Each terminal of a rail module carries a number tag that the customer can change after wiring. Ten go on a module, so 200,000 a year.

The tag sits on a flat face. Terminals repeat every 5.08 mm along the row, and the face is 6.0 mm high the other way. The tag's centre lies in line with the terminal's screw, 2.9 mm above the face's lower edge. Measured from there, there are two grooves parallel to the row. Each runs from 1.25 to 2.15 mm out and is 1.7 deep. The outer flank of each is undercut: it slopes out at 45° from 0.95 deep and reaches 2.4 mm out at 1.2 deep. This depth and the undercut extend at least 1.4 mm to either side of the centre along the row.

The tag goes on with a thumb, stays on through handling, and comes off again with a screwdriver. It must take print. Flame class V-0, -20 to +50 °C.

A tag that snaps on and off needs a plastic that flexes without cracking, so I mould it in white V-0 polyamide and print it later.

The plate is 5.0 x 5.4 mm and 0.6 thick, which leaves 0.08 mm to the next tag. Two feet, also 0.6 mm thick and 2.6 long along the row, stand in the grooves and end 0.1 mm short of the bottom. Each has an outward barb of only 0.15 mm. The lead-in slopes at 30 degrees, so a thumb can push it home. The back slopes at 45 degrees to match the undercut, so the tag holds but the barbs can still slip out when it is levered.

The plate lies flat on the face, so under a plain edge there is no gap and the screwdriver has nowhere to start. The back of both 5.0 mm edges therefore has a notch 3 mm wide, 0.3 mm high and 0.4 mm deep, so that a precision screwdriver with a blade 1.5 mm wide and 0.25 mm thick gets under; the 0.6 mm blade that turns the terminal's screw is too thick. 0.3 mm of plate is left there, only 0.1 mm at the rounded edge, and whether it stands the levering is to be tested.

The grooves leave 0.3 mm inside each foot. The feet move inward there and the thin plate bows as the barbs pass. I estimate 12 N to press it on and 1.5% strain, both to be tested. The front edges are rounded 0.2 mm.

The part in CadQuery (millimetres):

```python
"""Marker."""

from math import radians, tan
import cadquery as cq

PLAY = 0.1  # a side, on mouldings
MARKER_W = 5
MARKER_H = 5.4
MARKER_T = 0.6
GROOVE_AT = 2.15
GROOVE_DEPTH, BARB, BARB_W, BARB_DEPTH = 1.7, 0.15, 2.6, 0.95
NOTCH_W, NOTCH_H, NOTCH_DEPTH = 3, 0.3, 0.4  # for a blade 0.25 x 1.5

marker = (
    cq.Workplane("XY")
    .box(MARKER_W, MARKER_H, MARKER_T, centered=(True, True, False))
    .edges("|Z")
    .fillet(0.5)
    .faces(">Z")
    .edges()
    .fillet(0.2)
)

# two feet with a 30 degree lead-in and a 45 degree back; the tag bows as they snap
crest, tip = -BARB_DEPTH - BARB, PLAY - GROOVE_DEPTH
point = BARB - (crest - tip) * tan(radians(30))
foot = (
    cq.Workplane("YZ", origin=(0, GROOVE_AT, 0))
    .polyline([(0, 0), (-MARKER_T, 0), (-MARKER_T, tip), (point, tip), (BARB, crest), (0, -BARB_DEPTH)])
    .close()
    .extrude(BARB_W / 2, both=True)
)

# a notch behind each 5.0 mm edge lets the screwdriver under the plate
notch = cq.Workplane("XY", origin=(0, MARKER_H / 2 - NOTCH_DEPTH, 0)).box(
    NOTCH_W, 2 * NOTCH_DEPTH, NOTCH_H, centered=(True, False, False)
)

result = marker.union(foot).union(foot.mirror("XZ")).cut(notch).cut(notch.mirror("XZ"))
```
